The nose cover of a drone's lidar is yours. It closes the front of the electronics bay, above the lid. Datum: the lid's front edge, x rearward, z up from the lid's top.

- Lid: 117 mm wide, front corners cut by 5 mm.
- Main cover behind: the joint with it runs from x = 22, z = 0 to x = 63, z = 75. There the flanks are 58.5 mm from the middle at the bottom and 50 at the top, with rounded upper edges of 9 mm.
- Two rails on the lid, starting at x = 6, 10 mm high at the front, with outer faces at y = ±54.5. Each has an M3 thread through its flank at x = 13, z = 5.

A fan further back draws air through the bay, where about 36 W are lost; the air comes in at the nose. Renters will bump this corner first. It should come off without disturbing the main cover. 100 a year.

It is a thin, closed corner with sloping sides, needed only 100 times a year, so it is printed in PA12: no tool, and tough enough for bumps. The walls are 1.8 mm.

The front rises upright for 16 mm, then leans back to x = 37 at the top. The upright strip holds the air inlet: 19 slots of 2 × 9 mm at a pitch of 4, about 326 mm² together. The nose corners follow the lid's 5 mm cut, and the upper ones are bevelled too, so there is no sharp point to chip. Each upper bevel starts 7.5 mm in from the flank (`CAP_BEVEL`), so its inside clears the rail's front top corner by 0.7 mm. At 9 mm it would run 0.3 mm into that corner, which would hold the cap about 0.7 mm off the lid.

The rear edge keeps 0.2 mm from the main cover along the whole slanted joint. The cap can therefore lift off by itself.

One M3 screw in each flank goes into the rail. A pad inside fills the 2.5 mm between rail and screw seat, so tightening doesn't bend the wall, and the seat is sunk about 0.9 mm there, so the head stands out by only 0.7 mm. The sloping face has a panel sunk by 0.6 mm.

The model, in CadQuery:

```python
"""Lidar cap. Here z counts from the lidar's lowest point, so the lid's top is at z = 108 (SEAM_Z)."""

import cadquery as cq

CLEAR = {2.5: 2.9, 3: 3.4, 4: 4.5}  # clearance holes
LIDAR_L, LIDAR_W, LIDAR_H = 369, 117, 183
HOUSING_H = 105
LID_T = 3
SEAM_Z = HOUSING_H + LID_T
NOSE_CHAMFER = 5
COVER_TOP_W = 100
COVER_EDGE = 9
COVER_WALL = 1.8
CAP_SEAM, CAP_FACE, CAP_BEVEL = (22, 63), (124, 37), 7.5  # above 8.5 the bevel would meet the rail's front top corner
RAIL_Y = 51.5
RAIL_NOSE = (55, 6, 10)
EDGE_SCREWS, EDGE_SCREW_Z, EDGE_SEAT = (13, 40), 113, 57


def left_and_right(half):
    """An outline that is symmetric about its second axis, from the right half."""
    return [*half, *((-x, y) for x, y in half[::-1] if x)]


LEFT = (0, -1, 0)
HALF = LIDAR_W / 2
FLANK_LEAN = (LIDAR_W - COVER_TOP_W) / 2 / (LIDAR_H - SEAM_Z)


def cover_section(wall):
    """Main cover and cap from the end; it runs on below the lid's top, where the cap is cut off."""
    return left_and_right([
        (HALF - wall, HOUSING_H),
        (HALF - wall, SEAM_Z),
        (COVER_TOP_W / 2 - wall * (1 - FLANK_LEAN), LIDAR_H - wall),
    ])


def edge_seats(part, x):
    """A pad and a sunk seat on each flank, for a screw into the rail."""
    pad_y = RAIL_Y + RAIL_NOSE[1] / 2
    for way in (1, -1):
        pad = cq.Workplane("XY", origin=(x, way * (pad_y + EDGE_SEAT) / 2, SEAM_Z)).box(
            2 * 4.8, EDGE_SEAT - pad_y, EDGE_SCREW_Z + 4.8 - SEAM_Z, centered=(True, True, False)
        )
        seat = (
            cq.Workplane("XY", origin=(x, way * (EDGE_SEAT + LIDAR_W) / 2, SEAM_Z - 1))
            .box(2 * 3.5, LIDAR_W - EDGE_SEAT, EDGE_SCREW_Z + 3.5 - (SEAM_Z - 1), centered=(True, True, False))
            .edges("|Y and >Z")
            .fillet(3)
        )
        part = part.union(pad).cut(seat)
    screw = cq.Workplane("XZ", origin=(x, 0, EDGE_SCREW_Z)).circle(CLEAR[3] / 2).extrude(HALF, both=True)
    return part.cut(screw)


(knee, top_x), seam = CAP_FACE, [x - 0.2 for x in CAP_SEAM]
face = cq.Plane((0, 0, knee), LEFT, (knee - LIDAR_H, 0, top_x))


def beyond(plane, wall):
    """All that lies outside a plane moved inwards by wall."""
    return cq.Workplane(plane).workplane(offset=-wall).rect(2 * LIDAR_L, 2 * LIDAR_L).extrude(LIDAR_L)


def body(wall):
    shape = (
        cq.Workplane("YZ", origin=(wall, 0, 0))
        .polyline(cover_section(wall))
        .close()
        .extrude(LIDAR_L - wall)
        .edges("|X and >Z")
        .fillet(COVER_EDGE - wall)
        .cut(beyond(face, wall))
    )
    for way in (1, -1):
        flank = cq.Vector(0, way, FLANK_LEAN).normalized()
        bevel = cq.Plane(
            (0, way * (HALF - FLANK_LEAN * (knee - SEAM_Z) - CAP_BEVEL), knee), normal=flank + face.zDir
        )
        corner = cq.Plane((0, way * (HALF - NOSE_CHAMFER), 0), normal=(-1, way, 0))
        shape = shape.cut(beyond(bevel, wall)).cut(beyond(corner, wall))
    return shape


side = (
    cq.Workplane("XZ")
    .polyline([(-1, SEAM_Z), (seam[0], SEAM_Z), (seam[1], LIDAR_H), (seam[1], LIDAR_H + 1), (-1, LIDAR_H + 1)])
    .close()
    .extrude(LIDAR_W, both=True)
)
cap = body(0).cut(body(COVER_WALL)).intersect(side)

panel = left_and_right([(44, 4), (37, 64)])
recess = cq.Sketch().polygon([*panel, panel[0]]).vertices().fillet(4)
cap = cap.cut(cq.Workplane(face).placeSketch(recess).extrude(-0.6))

# the air inlet
inlet = (
    cq.Workplane("YZ", origin=(0, 0, (SEAM_Z + knee) / 2))
    .rarray(4, 1, 19, 1)
    .slot2D(9, 2, 90)
    .extrude(COVER_WALL)
)
cap = cap.cut(inlet)

result = edge_seats(cap, EDGE_SCREWS[0])
```
